Four slim posts stand round the outer side of a drone's motor to keep knocks away from it. Their tops need tying together, so that they share a blow.

Taken from the motor's axis, with 0° pointing outward along the arm:

- Post tops are level, 5 mm across, with M3 threads, at radius 60 mm and at −62°, −20°, 20° and 62°.
- The motor's turning can has a radius of 44.3 mm.
- Propeller blades pass 17 mm above the post tops.
- When the drone is folded, a clip pulls the −62° post sideways with up to 30 N, 20.5 mm up its 65 mm length.
- Outdoors, wet, with crop chemicals.
- Each drone has four motors; 1,600 of these parts a year.

The rail only has to hold four points in one plane, so it is a flat arc, laser-cut from 1.9 mm 7075-T6. Bare, this alloy pits in the wet and in crop chemicals, so the rail is anodised black after cutting, edges and holes included. The clip's pull gives it little to do: 30 N × 20.5 / 65 is about 9.5 N at the post's top. Knocks set the alloy, since a bent rail could lean toward the can or the blades.

The arc follows the posts' own radius and is 9 mm wide. Its inner edge is at 55.5 mm, 11 mm from the turning can. Round ends leave 2.8 mm of metal beyond the 3.4 mm holes and no corner to catch a sleeve.

Low button screws hold it. Rail and heads together stand 3.6 mm above the posts, which leaves about 13 mm under the blades.

The model, in build123d:

```python
"""Guard rail."""

from math import cos, radians, sin
from build123d import *

GUARD_R = 60
GUARD_RAIL = 9
GUARD_THICK = 1.9
GUARD_ANGLES = (-62, -20, 20, 62)


def polar(radius, angle):
    return radius * cos(radians(angle)), radius * sin(radians(angle))


GUARD_SPOTS = [polar(GUARD_R, a) for a in GUARD_ANGLES]


def guard_arc():
    with BuildSketch() as arc:
        with BuildLine(mode=Mode.PRIVATE) as line:
            CenterArc((0, 0), GUARD_R, GUARD_ANGLES[0], GUARD_ANGLES[-1] - GUARD_ANGLES[0])
        SlotArc(line.wire(), GUARD_RAIL)
    return arc.sketch


with BuildPart() as part:
    extrude(guard_arc(), GUARD_THICK, dir=(0, 0, 1))
    with Locations(*GUARD_SPOTS):
        Hole(1.7)

result = part.part
```
